Filtering a pool takes 15 m³/h at 0.09 bar, moved upward by one axial stage in a robot, 60,000 a year. The motor turns counterclockwise, seen from above, at 2,800 rpm with 0.25 N m, 0.5 at the start. Its upright 8 mm shaft has a flat 3 mm from the axis over the last 15 mm, and an M4 thread in its end. Measured from that end, a fixed ring with a 64 mm bore runs from 11.5 mm below to 10 mm above; a seal housing stands 23 mm below, and another turning part begins 10.3 mm above. Fine grit gets through the filter.

The blades sweep a ring of about 2,830 mm², so the water rises at 1.5 m/s. Three blades climb 15 mm over 80°, a lead of 67.5 mm, which at 2,800 rpm would screw through still water at 3.2 m/s. The difference is what builds pressure.

Three times 80° is 240°, so no blade hides another from above. The mould opens straight, without slides, and parts along the helix. PA6 with 30% glass is tough against grit. It swells a little in water, and a 62 mm diameter leaves 1 mm of tip gap for that.

The blades thin from 4 mm at the hub to 1.8 at the tip, measured along the axis. The hub is 15.5 mm across and 21 high. A flat in its bore takes the torque. The thrust, 0.009 x 3,019 = 27 N, presses the hub down on the shaft's end, so the M4 screw only has to keep it there.

The model, in build123d:

```python
"""Impeller. z = 0 is the hub's foot; the shaft's end lies at z = 14."""

import math
from build123d import *

DRAFT, FIT_DRAFT, SHUT_DRAFT = 0.7, 0.55, 4         # the last for faces along which the mould's halves shut on each other
SHAFT_D = 8
SHAFT_FLAT = 3
IMPELLER_D = 62
IMPELLER_H = 21
BLADES = 3
BLADE_SPAN = 80
BLADE_RISE = 15


def lean(z0, z1, draft=DRAFT):
    return abs(z1 - z0) * math.tan(math.radians(draft))


def polar(r, angle):
    return r * math.cos(math.radians(angle)), r * math.sin(math.radians(angle))


def post(x, y, z0, z1, d, draft=DRAFT):
    base = Plane((x, y, z0), z_dir=(0, 0, math.copysign(1, z1 - z0)))
    return Solid.make_cone(d / 2, d / 2 - lean(z0, z1, draft), abs(z1 - z0), base) if draft else Solid.make_cylinder(d / 2, abs(z1 - z0), base)


def inset(points, by):
    """The polygon with every side moved inward."""
    area = sum(a[0] * b[1] - a[1] * b[0] for a, b in zip(points, points[1:] + points[:1]))
    moved = []
    for a, b, c in zip(points[-1:] + points, points, points[1:] + points[:1]):
        u, v = (Vector(*b) - Vector(*a)).normalized(), (Vector(*c) - Vector(*b)).normalized()
        step = Vector(-u.Y - v.Y, u.X + v.X) * (math.copysign(1, area) * by / (1 + u.dot(v)))
        moved.append((b[0] + step.X, b[1] + step.Y))
    return moved


def outline(points, z=0, r=0):
    """A closed polygon at height z with its corners rounded, all alike or each by its own radius."""
    if not r:
        return Wire.make_polygon([(*p, z) for p in points])
    corners = []
    for a, b, c, r in zip(points[-1:] + points, points, points[1:] + points[:1], r if isinstance(r, list) else [r] * len(points)):
        a, b, c = Vector(*a, z), Vector(*b, z), Vector(*c, z)
        u, v = (a - b).normalized(), (c - b).normalized()
        half = math.acos(u.dot(v)) / 2
        corners.append((b + u * (r / math.tan(half)), b + (u + v).normalized() * (r / math.sin(half) - r), b + v * (r / math.tan(half))))
    return Wire([e for p, q in zip(corners, corners[1:] + corners[:1]) for e in (Edge.make_three_point_arc(*p), Edge.make_line(p[2], q[0]))])


def ruled(*wires):
    return Solid.make_loft(list(wires), ruled=True)


def prism(points, z0, z1, r=0, draft=DRAFT):
    if not draft:
        return Solid.extrude(Face(outline(points, z0, r)), (0, 0, z1 - z0))
    by = lean(z0, z1, draft)
    return ruled(outline(points, z0, r), outline(inset(points, by), z1, r and max(r - by, 0.3)))


def block(x0, x1, y0, y1, z0, z1, r=0, draft=DRAFT):
    return prism([(x0, y0), (x1, y0), (x1, y1), (x0, y1)], z0, z1, r, draft)


def cut(*tools):
    add(list(tools), mode=Mode.SUBTRACT)


def flatted(d, flat, z0, z1, draft=0):
    """A round with one flat, toward +x."""
    return post(0, 0, z0, z1, d, draft) & block(-d, flat, -d, d, z0, z1, 0, draft)


def blade_sections(inner, outer, profile):
    """Radial sections along one blade's left-hand helix; profile gives the heights at the root and the tip."""
    wires = []
    for k in range(5):
        z, angle = 3 + BLADE_RISE * k / 4, -BLADE_SPAN * k / 4
        wires.append(Wire.make_polygon([(*polar(r, angle), h) for r, h in zip((inner, outer, outer, inner), profile(z))]))
    return wires


def under_blade(inner, outer):
    """All that lies under a blade; its end leans, so that the mould shuts on it."""
    low, high = -5, 3 + BLADE_RISE
    end = Plane.YZ * prism([(0, low), (0, high), (-lean(low, high, SHUT_DRAFT), low)], inner, outer, 0, 0)
    return Solid.make_loft(blade_sections(inner, outer, lambda z: (low, low, z, z))).fuse(Rot(0, 0, -BLADE_SPAN) * end)


with BuildPart() as impeller:
    add(post(0, 0, 0, IMPELLER_H, 15.5))
    with PolarLocations(0, BLADES):
        add(Solid.make_loft(blade_sections(6.5, IMPELLER_D / 2, lambda z: (z - 2, z - 0.9, z + 0.9, z + 2))))
        add(post(0, 0, 0, IMPELLER_H, 15.8, -DRAFT) & under_blade(6.5, 10))
    cut(flatted(SHAFT_D + 0.22, SHAFT_FLAT + 0.11, 0, 14, FIT_DRAFT), post(0, 0, 14, 17, 4.4, 0), post(0, 0, IMPELLER_H, 17, 9.5))

result = impeller.part
```
